The robot arm of our palletizing station needs a carrier for its type and serial data. It goes on the front of the arm's foot, where an operator standing at the station sees it.

The place is a milled, painted flat, 92 mm wide and 56 mm high, measured from the foot's lower edge. Above it the foot turns into a round neck. There are no holes in the flat, and none may be added, because the foot is sealed behind it.

Nothing loads the plate except wiping with a damp cloth. The hall is dusty and between 5 and 40 °C. The text must stay readable for the life of the arm. 300 a year, each with its own number.

With no holes allowed, the plate is bonded, so it only has to be flat, light and durable. I use 5052-H32 aluminium sheet, 1 mm thick. It needs no paint, withstands damp cleaning, and takes a different number on every piece.

The outline is 86 x 44 mm. Across the 92 mm flat that leaves a 3 mm border on each side, so small errors in placing do not show and no edge overhangs. Centred 30 mm above the foot's lower edge, it ends 4 mm below the top of the flat.

The corners have 3 mm radii, because a sharp corner is where a cloth catches and peeling starts. Laser cutting makes the blank without a tool, which suits 300 a year.

A blank plate would carry no type or serial data, and so miss what it is for. Before it is bonded, each plate has its text and its own number engraved 0.2 mm deep, so that wiping does not wear them off; 0.8 mm of the sheet stays under them. The characters must be at least 3 mm high: in the 8 mm type I use, the small letters are about 4 mm. The brief gives no type designation, so the upper line names the arm by its work. The lower line has the serial number, for which the model shows 0001.

The model, in build123d:

```python
"""Name plate, drawn lying on its back. The origin is the middle of its back, which comes 30 mm above the foot's lower edge; y points up the foot."""

from functools import cache
from build123d import *

NAME_PLATE = (86, 44, 1)
TYPE, TEXT_SIZE, TEXT_DEPTH = "Palletizer arm", 8, 0.2


def outline(points, plane=Plane.XY):
    """A sketch through corners (x, y), or (x, y, radius) where they are rounded."""
    corners = [p[:2] for p in points]
    if sum(a[0] * b[1] - b[0] * a[1] for a, b in zip(corners, corners[1:] + corners[:1])) < 0:
        corners.reverse()
    with BuildSketch(plane) as sketch:
        Polygon(*corners, align=None)
        for x, y, radius in (p for p in points if len(p) == 3):
            fillet(sketch.vertices().sort_by_distance((x, y, 0))[0], radius)
    return sketch.sketch


def rectangle(x0, x1, y0, y1, radius, plane=Plane.XY):
    return outline([(x0, y0, radius), (x1, y0, radius), (x1, y1, radius), (x0, y1, radius)], plane)


@cache
def make_name_plate(serial="0001"):
    """Each plate is engraved with its own serial number."""
    w, h, t = NAME_PLATE
    with BuildPart() as plate:
        extrude(rectangle(-w / 2, w / 2, -h / 2, h / 2, 3), t)
        with BuildSketch(Plane.XY.offset(t)):
            for y, text in ((8, TYPE), (-8, f"Serial {serial}")):
                with Locations((0, y)):
                    Text(text, TEXT_SIZE)
        extrude(amount=-TEXT_DEPTH, mode=Mode.SUBTRACT)
    return plate.part


result = make_name_plate()
```
